The smaller dumbbells of a home exercise machine have a bare cast iron core that needs a soft, coloured covering. Datum: the middle of the core.

- The core is 124 mm long. Its handle is 16 mm in diameter and its two round ends are 35 mm in diameter and 19 mm long, with rounded edges.
- Each end has an 8 mm hole on the axis, 8 mm deep, for tooling; soft plugs close these holes later.
- The dumbbell lies by its handle in an open cradle with a radius of 11 mm. The cradle's block is 66 mm wide and must fit between the dumbbell's ends.
- It is gripped with sweaty hands, dropped on floors and laid back many times.
- Two per machine, so 40,000 a year.

Bare iron would rust and dent floors, so the cover must be closed, soft and firmly held. I mould PVC directly over the core. It shrinks on and is locked between the two ends, so it needs no glue, and the colour goes right through.

An even 3 mm wall brings the handle to 22 mm, which matches the cradle's 11 mm radius. The ends become 41 mm in diameter and the whole 130 mm long. About 80 mm remains between the ends, so the 66 mm block has some 7 mm a side. Edges are rounded like the core's, which keeps the wall even and is kind to floors.

In the mould, two pins hold the core by its end holes, so that the plastic cannot push it off centre. They leave an 8 mm opening through the skin at each end, and the plugs fill these.

CAD program (CadQuery, mm):

```python
"""Small skin."""

import cadquery as cq

SMALL = (22, 41, 25, 130)
VINYL = 3
CORE_PIN = 8


def outline(*corners):
    """A polygon of (x, y) corners, and (x, y, radius) where they are round."""
    points = [c[:2] for c in corners]
    sketch = cq.Sketch().polygon(points + points[:1])
    for x, y, r in [c for c in corners if len(c) == 3]:
        sketch = sketch.reset().vertices(cq.selectors.NearestToPointSelector((x, y, 0))).fillet(r)
    return sketch.reset()


def revolved(*corners):
    """A round body from its (x, radius) corners."""
    return cq.Workplane("XY").placeSketch(outline(*corners)).revolve(360, (0, 0, 0), (1, 0, 0))


def dumbbell(size, inset=0):
    handle, bell, length, overall = size
    r, big, end, neck = handle / 2 - inset, bell / 2 - inset, overall / 2 - inset, overall / 2 - length + inset
    half = [(neck - 1, r, 3 + inset), (neck + 1, big, bell / 5 - inset), (end - 1.5, big, bell / 5 - inset), (end - 0.2, 5), (end, 0)]
    return revolved(*[(-c[0], *c[1:]) for c in half[::-1]], *half)


size = SMALL

vinyl = dumbbell(size).cut(dumbbell(size, VINYL))
pin = cq.Workplane("YZ").circle(CORE_PIN / 2).extrude(size[3] / 2, both=True)
vinyl = vinyl.cut(pin)  # moulded on, not dipped, so two pins enter the iron to hold it, and their holes are plugged

result = vinyl
```
